We need the lens that turns a bare LED into a beam reaching 100 m, in a pocket flashlight that may be dropped 1 m. Take its front face as zero and measure backwards. A lip with a 15.8 mm opening holds that face, inside a 17.2 mm socket. An O-ring, 14 mm inside with 1.5 mm cord, sits on a seat at 2.4 mm and wants 15 to 25% squeeze from the lens. Behind the seat the housing's bore is 14.2 mm. The LED is 3.45 mm square with its top at 5.3 mm. Round it, on a board at 6.2 mm, lies a soft ring, 1.0 mm thick with a 5.0 mm bore and a 7.8 mm recess, which centres the lens and should be squeezed by about 0.2 mm. The LED itself must not be touched. The housing reaches 45 °C. Yearly need: 30,000.

There are only 5.4 mm between the lip and the squeezed ring, too shallow for a reflector to catch the central rays. So I use one solid optic, injection moulded in clear polycarbonate, which takes a drop better than acrylic. A lens in the middle, curved on both faces, gathers the central rays. The side rays enter through the cavity's wall and reflect off the outer wall, an arc of 22 mm radius from 14 mm across down to 7.4 mm.

The rim is 17 mm across and 1.2 mm thick, which leaves the O-ring 1.2 mm, a 20% squeeze. The cavity's mouth is 5.6 mm against the LED's 4.9 mm diagonal, so the foot, a land 0.9 mm wide, bears on the soft ring alone.

Cavity and front recess have 3° of draft or more. The gate goes on a flat 8.1 mm from the axis. That leaves 0.5 mm to the socket for its stub, and the lip hides it.

CAD program (OpenSCAD, mm):

```openscad
// Optic. Its face is at z = 0. The eye in the middle gathers the central rays, the curved wall mirrors the rest.

$fn = 96;

EDGE = 0.2;
SLIP = 0.1;
GATE_ROOM = 0.5;  // kept free for the vestige of a moulding's gate
OPTIC_D = 17;
OPTIC_RIM = 1.2;
OPTIC_H = 5.4;
EYE_D = 6;
EYE_DEPTH = 0.9;
EYE_SAG = 0.5;
STEP_D = 9;
STEP_DEPTH = 0.2;
MIRROR_D = 14;
OPTIC_FOOT_D = 7.4;
MIRROR_R = 22;
CAVITY_D = 5.6;  // the mouth clears the LED's corners, so the foot bears on the centring ring alone
CAVITY_DEPTH = 2.2;
CAVITY_SAG = 0.6;
DRAFT = 3;
GATE_FLAT_X = OPTIC_D / 2 + SLIP - GATE_ROOM;
FILLET = 2 * EDGE;
ARC_STEPS = 16;

// Radius of the sphere whose cap has the base radius r and the height sag.
function dome_radius(r, sag) = (r^2 + sag^2) / (2 * sag);

// Direction of the vector v, in degrees.
function heading(v) = atan2(v.y, v.x);

// Points of the arc about c with the radius r, from angle a to angle b.
function arc(c, r, a, b) = [
    for (i = [0:ARC_STEPS])
        let (t = i / ARC_STEPS, angle = a * (1 - t) + b * t)
        c + r * [cos(angle), sin(angle)]
];

lean = tan(DRAFT);
eye = [EYE_D / 2 - EYE_DEPTH * lean, EYE_DEPTH];
roof = [CAVITY_D / 2 - CAVITY_DEPTH * lean, OPTIC_H - CAVITY_DEPTH];

// eye, and the fillet between it and the wall around it
eye_r = dome_radius(eye.x, EYE_SAG);
eye_c = [0, EYE_DEPTH - EYE_SAG + eye_r];
wall = [EYE_D / 2, STEP_DEPTH] - eye;
wall_dir = wall / norm(wall);
wall_normal = [wall_dir.y, -wall_dir.x];  // towards the axis
wall_start = eye + FILLET * wall_normal - eye_c;
wall_run = -wall_start * wall_dir
    + sqrt((wall_start * wall_dir)^2 - wall_start * wall_start + (eye_r + FILLET)^2);
eye_fillet_c = eye + FILLET * wall_normal + wall_run * wall_dir;

// mirror, and the fillet between it and the rim
mirror_start = [MIRROR_D / 2, OPTIC_RIM];
mirror_end = [OPTIC_FOOT_D / 2, OPTIC_H];
chord = mirror_end - mirror_start;
mirror_c = (mirror_start + mirror_end) / 2
    - [chord.y, -chord.x] / norm(chord) * sqrt(MIRROR_R^2 - (norm(chord) / 2)^2);
mirror_fillet_z = OPTIC_RIM + FILLET;
mirror_fillet_c = [
    mirror_c.x + sqrt((MIRROR_R + FILLET)^2 - (mirror_fillet_z - mirror_c.y)^2),
    mirror_fillet_z
];

// domed roof of the cavity
dome_start = [roof.x - EDGE, roof.y];
dome_r = dome_radius(dome_start.x, CAVITY_SAG);
dome_c = [0, roof.y + CAVITY_SAG - dome_r];

module section() {
    polygon(concat(
        arc(eye_c, eye_r, -90, heading(eye_fillet_c - eye_c)),
        arc(eye_fillet_c, FILLET, heading(eye_c - eye_fillet_c), heading(-wall_normal)),
        [
            [EYE_D / 2, STEP_DEPTH],
            [STEP_D / 2 - STEP_DEPTH, STEP_DEPTH],
            [STEP_D / 2, 0],
            [OPTIC_D / 2, 0],
            [OPTIC_D / 2, OPTIC_RIM]
        ],
        arc(mirror_fillet_c, FILLET, -90, heading(mirror_c - mirror_fillet_c)),
        arc(mirror_c, MIRROR_R, heading(mirror_fillet_c - mirror_c), heading(mirror_end - mirror_c)),
        [
            [CAVITY_D / 2, OPTIC_H],
            roof
        ],
        arc(dome_c, dome_r, heading(dome_start - dome_c), 90)
    ));
}

// flat for the gate, behind the bezel's lip
module gate() {
    translate([GATE_FLAT_X, -OPTIC_D, -2 * OPTIC_H])
        cube([OPTIC_D, 2 * OPTIC_D, 4 * OPTIC_H]);
}

module optic() {
    difference() {
        rotate_extrude() section();
        gate();
    }
}

optic();
```
